Six M4 screws hold a welding torch's aluminium adapter to an earthed robot flange, and the adapter can be live at about 100 V. An insulating disc 9 mm thick already parts the two faces, but the screws would bridge it. Each screw passes a 6.6 mm hole through the adapter's 5 mm floor and on through the disc. Its head, on a 9 mm steel washer, lies in a 13 mm counterbore. Keep screw and washer off the adapter while the joint stays tight under a tool moment of 10 N·m, about 100 N on the worst screw. That makes 3,000 pieces a year.

The screw needs insulation along its shank and under its head, and one shouldered sleeve gives both. The collar is squeezed by the screw for good, so I choose phenolic laminate, which creeps far less than common thermoplastics. It is turned from rod and parted off.

The sleeve is 6.5 mm outside and 4.3 mm inside, a wall of 1.1 mm, which is all that the 6.6 mm hole allows. It is 11 mm long: 5 mm through the adapter's floor and 6 mm on into the disc. Dust at the joint between adapter and disc must therefore fill 6 mm of a gap only 0.05 mm wide before it can reach the screw. It ends 3 mm short of the flange, so only the collar carries the clamping force.

The collar is 12 mm wide and 2.5 mm thick. It nearly fills the counterbore and stands 1.5 mm out round the washer, which keeps steel away from the aluminium wall.

The collar won't bear an M4 screw's usual 3 N·m. That pulls about 3,750 N, and the 7 mm head stands almost wholly over the 6.6 mm hole, so the collar is sheared round the hole's edge: 3,750 N on π × 6.6 × 2.5 = 52 mm² is up to 72 MPa, which can crack the laminate. So I set the screws' torque at 1 N·m, with thread lock, and note it beside the collar's size in the program. That gives about 1,250 N and 24 MPa, and still clamps with twelve times the 100 N on the worst screw.

CAD program (CadQuery, mm):

```python
"""Insulating bush."""

import cadquery as cq

TOOL_WASHER = (4.3, 9, 0.8)
SCREW_SLEEVE = (6.5, 11)
SCREW_COLLAR = (12, 2.5)  # tighten its M4 screw to 1 N m, with thread lock: the usual 3 N m can crack the collar
EDGE = 0.3

collar = (
    cq.Workplane("XY")
    .circle(SCREW_COLLAR[0] / 2)
    .extrude(SCREW_COLLAR[1])
    .faces("<Z")
    .edges()
    .chamfer(EDGE)
)
sleeve = cq.Workplane("XY").circle(SCREW_SLEEVE[0] / 2).extrude(-SCREW_SLEEVE[1])

result = (
    collar.union(sleeve)
    .faces(">Z")
    .workplane(origin=(0, 0, 0))
    .hole(TOOL_WASHER[0])
    .faces("<Z or >Z")
    .edges()
    .chamfer(EDGE)
)
```
